A vortex tube cools each drive of a picking robot, and its hot end lies within reach of hands. Design the guard over it. Origin on the tube's axis, x along the tube toward its cold end, y outward, z up.

The tube is 16 across at the cold side, 22 at its inlet (x 46 to 64) and ends at x = 0. A 20 mm silencer follows to x = −37. At x = −52 an elbow turns the hot air up; its hexagon is 14 across flats. A 12 mm pipe then runs outward to y = 30, its underside at z = 21. The air hose comes from below and inside at x = 55.

The guard mounts on a holder's face at y = 22, 40 wide, z −50 to −12, with M4 threads at (0, −43) and (0, −19). Base plates lie at z = −85 and 36; the drive housing starts at x = 100. Parts nearby may reach 150 °C. Make 360 a year.

The guard has to stand near hot fittings without touching them and survive knocks. I mould it in polycarbonate, 2.5 mm thick, as a hood 150 wide, 100 high and 44 deep. At this volume one simple tool makes the whole shape.

The inner side is open. The hose leaves there, and the mould's core draws out that way; the walls lean 2 mm over 37 for draft. Bevelled corners and front edges finish the outside.

Both notches start at the open edge, so the hood slides over the finished pipework. The one in the end is 18 mm wide for the 16 mm tube. The one in the top passes the elbow's hexagon, 16.2 mm over its corners. The silencer keeps about 5 mm from the hood's top. Two M4 screws go in from inside, so no heads show.

The hood leaves the outlet pipe above it bare: its end stands 8 mm in front of the hood and, at up to 150 °C, can burn a hand. A cover in the hot jet would heat up too, so the hood's front carries a hot-surface sign (ISO 7010 W017) below the outlet: a bought yellow triangle of self-adhesive polyester film, with 25 mm sides. A recess 0.3 mm deep marks its place and shields its edges; it faces the way the mould opens, so the tool stays simple. The sign warns, but doesn't keep a hand off the pipe.

CAD program (CadQuery, mm):

```python
"""Vortex muffler. The hood over the vortex tube and its silencer; it has a notch for the tube in its end, and one for the exhaust in its top; a recess in its front takes the hot-surface sign.
It is drawn from the robot arm's origin: the brief's origin, on the tube's axis, lies here at (0, 110, 190)."""

import cadquery as cq

MUFFLER_W, MUFFLER_Y, MUFFLER_Z, MUFFLER_WALL = 150, (88, 132), (109, 209), 2.5
MUFFLER_SCREWS = [(0, 147), (0, 171)]
MUFFLER_SIGN, SIGN_DEPTH = [(-65.5, 172), (-38.5, 172), (-52, 195.4)], 0.3  # the recess under the outlet, for a hot-surface sign with sides of 25
VORTEX_Y = 110
VORTEX_Z = 190
VORTEX_L = 100
SILENCER_L = 37
EXHAUST_RISE = 15
HOUSING_X = 100
CLEAR = {3: 3.4, 4: 4.5, 5: 5.5, 6: 6.6, 8: 9}


def mirrored(half):
    return [*half, *((-a, b) for a, b in reversed(half))]


def muffler_body(wall):
    (back, front), (low, high), sections = MUFFLER_Y, MUFFLER_Z, []
    for y, inset in ((back, wall), (front - 7 - 0.4 * wall, wall + 2), (front - wall, 8 + 0.4 * wall)):
        w, c, z0, z1 = MUFFLER_W / 2 - inset, 13 - 0.6 * inset, low + inset, high - inset
        points = mirrored([(w - c, z0), (w, z0 + c), (w, z1 - c), (w - c, z1)])
        sections.append(cq.Wire.makePolygon([cq.Vector(x, y, z) for x, z in points], close=True))
    return cq.Workplane(obj=cq.Solid.makeLoft(sections, True))


w, (back, front), top, half = MUFFLER_W / 2, MUFFLER_Y, MUFFLER_Z[1], 9
notch = (
    cq.Sketch()
    .polygon([(back, -half - 1), (VORTEX_Y + half, -half), (VORTEX_Y + half, half), (back, half + 1), (back, -half - 1)])
    .vertices(">X")
    .fillet(half - 0.5)
    .reset()
)
sign = cq.Sketch().polygon([*MUFFLER_SIGN, MUFFLER_SIGN[0]]).vertices().fillet(1).reset()

tube_notch = (
    cq.Workplane("YZ", origin=(w - 14, 0, 0))
    .placeSketch(notch.moved(cq.Location((0, VORTEX_Z, 0))))
    .extrude(14)
)
exhaust_x = HOUSING_X - VORTEX_L - SILENCER_L - EXHAUST_RISE
exhaust_notch = (
    cq.Workplane("XY", origin=(0, 0, top - 8))
    .placeSketch(notch.moved(cq.Location((exhaust_x, 0, 0), (0, 0, 1), 90)))
    .extrude(8)
)
front_plane = cq.Workplane("XZ", origin=(0, front, 0))
screw_holes = front_plane.pushPoints(MUFFLER_SCREWS).circle(CLEAR[4] / 2).extrude(MUFFLER_WALL)
sign_recess = front_plane.placeSketch(sign).extrude(SIGN_DEPTH)

result = (
    muffler_body(0)
    .cut(muffler_body(MUFFLER_WALL))
    .cut(tube_notch)
    .cut(exhaust_notch)
    .cut(screw_holes)
    .cut(sign_recess)
)
```
